A trolley's floor camera looks down through a steel plate, with a lamp board ahead of it and one behind. Design a cover that keeps water and dust off all three and keeps the lamps' direct light out of the lens.

Measure down from the plate's underside and outward from the lens axis. The plate is 96 mm across and flat for 124 mm fore and aft. The lens is 16 mm in diameter and ends 1 mm below the plate. Two M3 x 10 screws, 28 mm apart across, go through the cover and the 3 mm plate into the camera. Each lamp board is 84 x 20 mm, centred 42 mm fore or aft; board and screw heads lie 5 to 9 mm down. A clear 2 mm sheet, cut to suit, will be glued in as the window. The lens is wide-angle and should see at least 60 degrees off its axis. Turning castors come within 65 mm on each side. 300 a year.

One window can serve lens and lamps if a wall stands between them. So the cover is a rim round everything with a cone round the lens, joined by a rib on each side. At 300 a year, with thin walls inside one another, it is printed in black PA12 and needs no tool.

The rim is 96 x 118 mm and seats on the flat of the plate. It must be bedded there in silicone, as must the camera on top: two screws in the middle can't press a printed rim tight all round. Its 3.5 mm wall leaves 2.5 mm beside the lamp boards and 3.5 mm at their outer edges. It is 14 mm deep: the last 2 mm are a rebate that takes the window flush, 3 mm below the screw heads.

The cone opens from 42 to 54 mm outside, so it stays 5 mm off the boards. Inside, its mouth is 50 mm wide and 11 mm below the lens, which gives a view of 66 degrees off the axis. Its 2 mm floor takes the two camera screws, so they hold the cover as well, with 5 mm left in the camera.

The model, in build123d:

```python
"""Camera hood. A rim round the lamp boards, and a cone on two ribs that keeps their light out of the lens.

Built upside down: z = 0 is the plate's underside on the lens axis, and +z points down to the floor.
"""

from build123d import *

PANE_T = 2
CLEAR = {3: 3.4, 4: 4.5, 5: 5.5, 6: 6.6, 8: 9}  # clearance holes
LENS = (16, 4)
CAMERA_PITCH = 28
HOOD, HOOD_DS, HOOD_H, HOOD_WALL, HOOD_RIM = (96, 118), (42, 54), 14, 2, 3.5  # shuts in the floor camera's lens and both lamp boards


def block(xs, ys, zs, mode=Mode.ADD):
    with Locations((sum(xs) / 2, sum(ys) / 2, sum(zs) / 2)):
        Box(abs(xs[1] - xs[0]), abs(ys[1] - ys[0]), abs(zs[1] - zs[0]), mode=mode)


def both(size):
    return (-size / 2, size / 2)


def half_section(points):
    """Sketch for a revolve about z, from (diameter, z) corners."""
    with BuildSketch(Plane.XZ) as sketch:
        Polygon(*[(d / 2, z) for d, z in points], align=None)
    return sketch.sketch


HOOD_PANE = (HOOD[0] - HOOD_RIM - 0.5, HOOD[1] - HOOD_RIM - 0.5)

(top, mouth), deep = HOOD_DS, HOOD_H - PANE_T
with BuildPart() as hood:
    with BuildSketch():
        RectangleRounded(*HOOD, 6)
        RectangleRounded(HOOD[0] - 2 * HOOD_RIM, HOOD[1] - 2 * HOOD_RIM, 6 - HOOD_RIM, mode=Mode.SUBTRACT)
    extrude(amount=HOOD_H)
    with BuildSketch(Plane.XY.offset(deep)):
        RectangleRounded(HOOD_PANE[0] + 0.5, HOOD_PANE[1] + 0.5, 4.25)
    extrude(amount=PANE_T, mode=Mode.SUBTRACT)
    block(both(HOOD[0] - HOOD_RIM), both(2 * HOOD_WALL), (0, deep))
    revolve(half_section([(0, 0), (top, 0), (mouth, deep), (0, deep)]), Axis.Z)
    revolve(half_section([(0, HOOD_WALL), (top - 2 * HOOD_WALL, HOOD_WALL), (mouth - 2 * HOOD_WALL, deep), (0, deep)]), Axis.Z, mode=Mode.SUBTRACT)
    Hole(LENS[0] / 2 + 0.3)
    with GridLocations(CAMERA_PITCH, 0, 2, 1):
        Hole(CLEAR[3] / 2)

result = hood.part
```
